Moving leads on a linear slide lie in a flat band, and the band's travelling end needs an anchor beyond the edge of the slide's top plate. That plate has two M4 threads, 66 apart and 7 from its edge. From the point midway between them, with y pointing outwards, the band's clamp (56 long, 12 wide, M4 screws 46 apart) has its centre at x = 3, y = 73. Two motor leads, 5 mm thick, rise past the plate's edge at x = 0 and x = -22.5 and must pass freely up to the clamp. Weight and jerks of the band come to about 10 N. Everything is indoors and dry; 50 sets are built a year.

Clamp and plate can share one level, so a flat piece does the job, with no fold to set. It is laser cut from 3 mm steel S355 and painted.

Two legs, 12 wide, start at the plate's threads and meet in a crossbar under the clamp. The 54 mm between them lets the motor leads rise; the nearer leg clears the outer lead by 2. The crossbar is 78 long and 12 wide, like the clamp.

From the plate's edge to the clamp is 66 mm. With 10 N the legs bear 660 N mm over 2 × 12 × 3² / 6 = 36 mm³, or 18 MPa, far below the steel's yield.

The clamp's M4 threads are cut straight into the sheet, where 3 mm gives about four turns, enough for this load and without loose nuts. The inner corners are rounded to 4, which eases the stress there. The motor leads bend over the crossbar's straight inner edge on their way into the clamp, so the cut edges are deburred and broken by about 0.5 before painting.

CAD program (CadQuery, mm):

```python
"""Cable shelf. The point midway between the plate's threads is at x = -95, y = 53 here; z = 0 is the face that lies on the plate."""

import cadquery as cq

CLEARANCE = {3: 3.4, 4: 4.5, 5: 5.5, 6: 6.6}
BAND_X = -92
CLAMP = dict(pitch=46, m=4)  # at each end of the rolling loop
SHELF = dict(t=3, legs=(-128, -62), w=12, screw_y=53, clamp_y=126)  # carries the band's moving end


def shelf_outline():
    """Two legs and a crossbar; the two motor leads rise between the legs."""
    (left, right), half, foot, bar = SHELF["legs"], SHELF["w"] / 2, SHELF["screw_y"], SHELF["clamp_y"]
    return [(left - half, foot - half), (left + half, foot - half), (left + half, bar - half), (right - half, bar - half),
            (right - half, foot - half), (right + half, foot - half), (right + half, bar + half), (left - half, bar + half)]


t = SHELF["t"]
screws = [(x, SHELF["screw_y"]) for x in SHELF["legs"]]
clamp = [(BAND_X + side * CLAMP["pitch"] / 2, SHELF["clamp_y"]) for side in (-1, 1)]

part = (
    cq.Workplane("XY")
    .polyline(shelf_outline())
    .close()
    .extrude(t)
    .edges("|Z exc <Y")
    .fillet(4)
    .edges("|Z and <Y")
    .fillet(2)
)
part = part.cut(cq.Workplane("XY").pushPoints(screws).circle(CLEARANCE[4] / 2).extrude(t))
part = part.cut(cq.Workplane("XY").pushPoints(clamp).circle(CLAMP["m"] / 2).extrude(t))

result = part
```
